A drone's tail comes off for transport, and on each boom one of these holds it on. The boom ends in a fixed aluminium socket with an M26 × 1 outside thread over its last 18 mm; its end face is the datum. Ahead of the thread the socket is 24.8 mm across, and the boom's shell, 27 mm across, ends 23 mm ahead of the datum. The tail's 20 mm tube slides 57 mm into the socket, which takes the bending. A ring bonded on the tube, 24 mm across and 7 mm long, lands on the datum face and must be kept pressed there. The user tightens it by hand, perhaps daily, and rotors shake it at about 85 Hz, so it must also lock. It is slipped on the tube before the ring is bonded and lives outdoors. 240 a year.

The tube carries the bending, so this part only pulls the ring against the socket, many times over and without working loose. It is a threaded cap of 6061 aluminium. A fine thread used daily would soon wear in nylon, and all of the form is round, so it is turned from bar. Black anodising protects it outdoors.

The M26 × 1 thread covers the socket's full 18 mm. Behind it a 25 mm relief clears the 24 mm ring. A 7 mm thick lip with a 20.6 mm hole then bears on the ring's back and passes the tube freely.

Outside it is 32 mm across and 36 mm long, enough for a hand to grip. Its front stops 1 mm short of the boom's shell. The rear tapers to 24 mm.

An M3 cross hole sits 3.5 mm behind the socket's end, at the middle of the ring. A set screw there presses on the ring and not on the thread, and stops the collar from turning.

CAD program (CadQuery, mm):

```python
"""Tail collar.

x runs aft along the tube's axis, and the datum, the socket's end face, lies at x = 1050. The ferrule is the ring bonded on the tube.
"""

import cadquery as cq

SOCKET_END = 1050
COLLAR = (1028, 1064, 32)
COLLAR_THREAD = 26
COLLAR_SCREW_X = 1053.5  # a set screw locks the collar on the ferrule
FERRULE = (24, 7)

(start, end, d), thread, seat = COLLAR, COLLAR_THREAD / 2, SOCKET_END + FERRULE[1]
part = (
    cq.Workplane("XY")
    .polyline([(start, thread), (SOCKET_END + 1, thread), (SOCKET_END + 1, thread - 0.5), (seat, thread - 0.5), (seat, 10.3), (end, 10.3), (end, d / 2 - 4),
               (end - 7, d / 2), (start + 1, d / 2), (start, d / 2 - 1)])
    .close()
    .revolve(360, (0, 0, 0), (1, 0, 0))
)
screw = cq.Workplane("XY", origin=(COLLAR_SCREW_X, 0, 0)).circle(3 / 2).extrude(-20)  # M3

result = part.cut(screw)
```
